Please design the face half of a toy robot's head. It meets the rear half on y = 0 (front negative); z is from the floor.

The rear half's screws, 2.9 mm, arrive at (±45.5, -15, 283) and (±44, -15, 227). The head turns on the body's collar, top z 200.5, wall 1.5 mm, through a 17 mm upright hole; the collar too is split on y = 0, and its halves are screwed together round the neck. The head may reach 12 mm below the collar's top and must not lift out at 70 N. Ears on 12.2 mm stems turn on the x axis at z 255, their inner faces at x = ±64. Between them turns a drum of 54 mm diameter. A mask of about 97 × 50 mm, centred near z 255, sits in the face; its tabs rest at (±53.5, -26.1, 255) and take 2.2 mm screws from behind. A push block, 23.5 wide and 16 deep, slides upright through the crown at z 302.3, centred on x = y = 0.

Indoor play, drops from 1.4 m, 40,000 a year.

Only the collar's front half meets the part from in front, round the outside of the neck; every other neighbour comes in either along the seam or from behind it, so the part can be one open shell drawn to the front. It is injection moulded in PP for drops, with a 1.5 mm wall.

- **Seam:** a lip 1.3 high and 0.72 thick locates the rear half. Four 5.8 mm bosses with 2.4 mm pilots take its screws. The wall is thinned to 1.1 mm at their roots, to limit sink in the face.
- **Neck:** half of a closed 17 mm tube hangs into the body. Its half flange, 22 mm across, sits under the collar's wall and resists the pull.
- **Ears:** half-round seats of 12.6 mm diameter leave about 0.2 mm round the stems.
- **Mask:** the opening clears it by 0.3 mm and has a 0.8 mm rounded edge. Two 4.6 mm bosses carry its tabs.
- **Push block:** the crown's slot clears it by 0.3 mm, and two ribs at x = ±5 guide its front face with 0.2 mm play.

The model, in CadQuery:

```python
"""Head front. With the opening for the goggles, and bosses for them and for the rear half."""

import math
import cadquery as cq

WALL = 1.5  # of all shells
DRAFT, RIB_DRAFT = 1, 0.55
SLOPE, RIB_SLOPE = math.tan(math.radians(DRAFT)), math.tan(math.radians(RIB_DRAFT))
GAP = 0.3  # between mouldings that move on each other
RIB = 0.75  # at its free edge
ROOT_WALL, ROOT_RING = 1.1, 1.2  # against sink, the wall is thinned under a front boss and in a ring round it
LIP_H, LIP_T = 1.3, 0.72  # round the seam of each front shell
EYE_Z = 255
NECK_Z = 200.5
JOURNAL_D = 17
JOURNAL_L = 12
FLANGE_D = 22
FLANGE_T = 1.8
BOSS_D = 5.8
PILOT_D = 2.4
SMALL_BOSS_D = 4.6
SMALL_PILOT_D = 1.8
HEAD_SCREWS = [(sign * x, y, z) for x, y, z in ((45.5, -15, 283), (44, -15, 227)) for sign in (-1, 1)]  # where boss and rear half meet
HEAD_W = 127
SKULL_HALF = [(15, 205, 298.8, 43.5, 3), (28, 207.8, 297.7, 42.3, 3), (43, 214.5, 294, 39.3, 2.9), (51, 219.5, 290.3, 36.2, 2.8),
              (57, 224.3, 286, 32.3, 2.6), (61.5, 229.5, 280.7, 27, 2.3), (HEAD_W / 2, 233.5, 276.5, 22, 2.1)]
SKULL = [*((-x, *rest) for x, *rest in SKULL_HALF[::-1]), (0, 204, 299.2, 44, 3), *SKULL_HALF]  # along x
CROWN_Z = 302.3
CROWN = [(z, -half, half, deep, 3.8) for z, half, deep in ((292, 21, 16), (299, 19, 14.3), (301.3, 17.5, 13.1), (CROWN_Z, 15.5, 11.5))]  # along z
NECK = [(z, -r, r, r, 2) for z, r in ((NECK_Z + GAP, 24.2), (202, 25), (208, 25), (218, 25))]  # along z
GOGGLES_HALF = [(7, -12.3, 4), (13, -24.8, 12), (45.5, -21, 15), (49, 0.5, 45), (46, 21, 14), (17, 26, 11), (7, 15.2, 2.5)]  # from the eye axis
OPENING_EDGE = 0.8
GOGGLES_Y = -24
GOGGLES_SCREW_X = 53.5
TAB_T = 2.1
STEM_D = 12
PLUNGER_W = 23.5
PLUNGER_D = 16
GUIDE_X = 5
GUIDE_Z = 286
GUIDE_PLAY = 0.2


def running(lengths):
    """The running total of the lengths, from 0."""
    run = [0]
    for length in lengths:
        run.append(run[-1] + length)
    return run


def smooth(rows, count):
    """So many rows at even steps, on curves that pass through the given ones."""

    def blend(p, q, g, h):
        v = (p * h + q * g) / (g + h)
        return math.copysign(min(abs(v), 2.5 * abs(p), 2.5 * abs(q)), v)

    steps = [math.hypot(b[0] - a[0], max(abs(v - u) for u, v in zip(a[1:4], b[1:4]))) for a, b in zip(rows, rows[1:])]
    rates = [[(v - u) / h for u, v in zip(a, b)] for a, b, h in zip(rows, rows[1:], steps)]
    slopes = [rates[0], *([blend(p, q, g, h) for p, q in zip(a, b)] for a, b, g, h in zip(rates, rates[1:], steps, steps[1:])), rates[-1]]
    run, out = running(steps), []
    for i in range(count):
        s = run[-1] * i / (count - 1)
        k = min(sum(r <= s for r in run), len(steps)) - 1
        t, h = (s - run[k]) / steps[k], steps[k]
        out.append([(1 + 2 * t) * (1 - t) ** 2 * a + t * (1 - t) ** 2 * h * p + t * t * (3 - 2 * t) * b + t * t * (t - 1) * h * q
                    for a, b, p, q in zip(rows[k], rows[k + 1], slopes[k], slopes[k + 1])])
    return out


def rolled(rows, inset):
    """The rows that a ball of radius inset leaves as it rolls inside the given ones."""
    fine, out = smooth(rows, 900), []
    first, last = rows[0][0] + inset, rows[-1][0] - inset
    for k in range(31):
        s = first + (last - first) * (1 - math.cos(math.pi * k / 30)) / 2
        near = [(r, math.sqrt(inset ** 2 - (r[0] - s) ** 2)) for r in fine if abs(r[0] - s) < inset]
        edges = [sign * min(sign * r[i] - lift for r, lift in near) for i, sign in ((1, -1), (2, 1), (3, 1))]
        out.append([s, *edges, max(near, key=lambda pair: pair[1])[0][4]])
    return out


def section(row, along, past, tilt):
    """Half a superellipse in front of the seam; it leans in by the draft and starts a little past the seam."""
    station, low, high, depth, power = row
    half, depth, lean = (high - low) / 2, depth + past, 1.3 * SLOPE

    def point(across, out):
        across, out = (low + high) / 2 + across, out - past
        if along == "z":
            return cq.Vector(across, -out, station + tilt * out)
        return cq.Vector(station + tilt * out, -out, across)

    turns = [k * math.pi / 400 for k in range(401)]
    rise = [depth * math.sin(t) ** (2 / power) if 0 < k < 400 else 0 for k, t in enumerate(turns)]
    fine = [point((half - lean * (r - past)) * math.copysign(abs(math.cos(t)) ** (2 / power), math.cos(t)), r) for t, r in zip(turns, rise)]
    run = running((b - a).Length for a, b in zip(fine, fine[1:]))
    points = [fine[0]]
    for k in range(1, 12):
        s = run[-1] * k / 12
        i = sum(r <= s for r in run) - 1
        points.append(fine[i] + (fine[i + 1] - fine[i]) * ((s - run[i]) / (run[i + 1] - run[i])))
    points.append(fine[-1])
    ways = [(point(-lean, way) - point(0, 0)).normalized() * (run[-1] / 12) for way in (1, -1)]
    curve = cq.Edge.makeSpline(points, tangents=ways, parameters=list(range(13)), scale=False)
    return cq.Wire.assembleEdges([curve, cq.Edge.makeLine(points[-1], points[0])])


def sculpt(rows, along, inset=0, past=0.5):
    """The front half of a smooth body, lofted through its rows; its flat ends have draft too."""
    middle, reach = (rows[0][0] + rows[-1][0]) / 2, (rows[-1][0] - rows[0][0]) / 2
    rows = smooth(rolled(rows, inset) if inset else rows, 25 if reach > 45 else 15)
    return cq.Solid.makeLoft([section(r, along, past + 0.11 * inset, 0.7 * SLOPE * (middle - r[0]) / reach) for r in rows])


def outline(corners, y=0, inset=0):
    """A closed wire at y through corners (x, z, radius), drawn in by inset all round."""
    points = [cq.Vector(c[0], c[1], 0) for c in corners]
    hand = math.copysign(1, sum(a.cross(b).z for a, b in zip(points, points[1:] + points[:1])))
    bends = []
    for before, at, after, corner in zip(points[-1:] + points, points, points[1:] + points[:1], corners):
        into, out = (at - before).normalized(), (after - at).normalized()
        turn = math.atan2(into.cross(out).z, into.dot(out))
        at = at + cq.Vector(0, 0, hand).cross(into + out).normalized() * (inset / math.cos(turn / 2))
        radius = max(corner[2] - inset * math.copysign(1, turn * hand), 0.3) if corner[2] else 0
        leg = radius * abs(math.tan(turn / 2))
        bends.append((at - into * leg, at + (out - into).normalized() * (radius * (1 / math.cos(turn / 2) - 1)), at + out * leg))
    edges = []
    for bend, following, corner in zip(bends, bends[1:] + bends[:1], corners):
        if corner[2]:
            edges.append(cq.Edge.makeThreePointArc(*bend))
        edges.append(cq.Edge.makeLine(bend[2], following[0]))
    return cq.Wire.assembleEdges(edges).moved(cq.Plane.named("XZ", (0, y, 0)).location)


def drafted(corners, start, end, inset=0, draft=DRAFT):
    """An outline drawn along y from start, where it has its size, to end, where the draft has made it smaller."""
    narrowing = abs(end - start) * math.tan(math.radians(draft))
    return cq.Workplane(obj=cq.Solid.makeLoft([outline(corners, start, inset), outline(corners, end, inset + narrowing)], True))


def turned(corners, axis="z", at=(0, 0, 0)):
    """A profile of (radius, station, corner radius), turned about an axis through at."""
    profile = outline([(*c, 0)[:3] for c in corners])
    body = cq.Workplane("XZ").newObject([profile]).toPending().revolve(360, (0, 0, 0), (0, 1, 0))
    body = body.rotate((0, 0, 0), (0, 0, 1), 37)
    if axis == "y":
        body = body.rotate((0, 0, 0), (1, 0, 0), -90)
    return body.translate(at)


def frame(u0, u1, v0, v1, radius=0):
    return [(u0, v0, radius), (u1, v0, radius), (u1, v1, radius), (u0, v1, radius)]


def past_seam():
    """All that lies on the other half's side of the seam."""
    return cq.Workplane(origin=(0, 0, EYE_Z)).box(400, 100, 500, centered=(True, False, True))


def lip(outer, inner):
    """The lip that a front shell carries round its seam."""
    rims = [skin.faces(">Y").val().outerWire() for skin in (outer, inner)]
    return cq.Solid.extrudeLinear(cq.Face.makeFromWires(rims[0], [rims[1]]), cq.Vector(0, LIP_H, 0))


def boss(at, d=BOSS_D, pilot=PILOT_D):
    """A tube from its top at `at` to the front wall, with a lead-in for its screw."""
    taper = 40 * RIB_SLOPE
    return turned([(pilot / 2 - taper, -40), (pilot / 2, -0.4), (pilot / 2 + 0.3, 0), (d / 2, 0), (d / 2 + taper, -40)], "y", at)


def root_relief(x, z):
    r = BOSS_D / 2 + ROOT_RING
    return turned([(0, -18), (r, -18), (r - 42 * RIB_SLOPE, -60), (0, -60)], "y", (x, 0, z))


def head_skin(inset=0):
    """The outside of the front half, or the face that lies inset under it."""
    skin = cq.Workplane(obj=sculpt(SKULL, "x", inset))
    skin = skin.union(sculpt(CROWN, "z", inset, 0.8)).union(sculpt(NECK, "z", inset, 1.1))
    return skin.cut(past_seam())


def plunger_slot():
    return (
        cq.Workplane(origin=(0, 0, CROWN_Z - 2.5))
        .rect(PLUNGER_W + 2 * GAP, PLUNGER_D + 2 * GAP)
        .extrude(3.5)
        .edges("|Z")
        .fillet(0.5 + GAP)
    )


def journal(face):
    """The neck's: a closed tube that enters the torso at face, with a flange behind the wall."""
    r, top, end = JOURNAL_D / 2, face - WALL - 0.35, face - JOURNAL_L
    return turned([(0, end), (1, end), (r, end + 0.15, 0.5), (r, top - FLANGE_T), (FLANGE_D / 2, top - FLANGE_T + 0.1, 0.4), (FLANGE_D / 2, top - 0.1, 0.4), (r, top),
                   (r, face + WALL), (0, face + WALL)])


def journal_bore(face):
    r, floor = JOURNAL_D / 2 - WALL, face - JOURNAL_L + WALL
    return turned([(0, floor), (1, floor), (r, floor + 0.15), (r, face + 4), (0, face + 4)])


inside = head_skin(WALL)
within = head_skin(WALL - LIP_T)  # what ribs and bosses may fill

# wall, lip, neck journal, ear seats, and two ribs that guide the plunger
head = (
    head_skin()
    .union(journal(NECK_Z).cut(past_seam()))
    .cut(inside)
    .union(lip(within, inside))
    .cut(journal_bore(NECK_Z))
    .cut(cq.Workplane("YZ", origin=(-70, 0, EYE_Z)).circle(STEM_D / 2 + GAP).extrude(140))
)
for x in (-GUIDE_X, GUIDE_X):
    guide = drafted(frame(x - RIB / 2, x + RIB / 2, GUIDE_Z, CROWN_Z), -PLUNGER_D / 2 - GUIDE_PLAY, -62, draft=-RIB_DRAFT)
    head = head.union(guide.intersect(within))
head = head.cut(plunger_slot())

# opening for the goggles, rounded where it meets the outside of the skull
goggles = [(x, z + EYE_Z, radius) for x, z, radius in GOGGLES_HALF]
goggles += [(-x, z, radius) for x, z, radius in goggles[::-1]]
head = head.cut(drafted(goggles, GOGGLES_Y, -50, -GAP - 0.3))
skull = max(head.faces().vals(), key=lambda f: f.Area())
head = head.newObject([e for wire in skull.innerWires() for e in wire.Edges()]).fillet(OPENING_EDGE)

thinned = head_skin(ROOT_WALL)
for x, _, z in HEAD_SCREWS:
    head = head.cut(root_relief(x, z).intersect(thinned))

bosses = [boss(at) for at in HEAD_SCREWS]
bosses += [boss((x, GOGGLES_Y - TAB_T, EYE_Z), SMALL_BOSS_D, SMALL_PILOT_D) for x in (-GOGGLES_SCREW_X, GOGGLES_SCREW_X)]
for tube in bosses:
    head = head.union(tube.intersect(within))

result = head
```
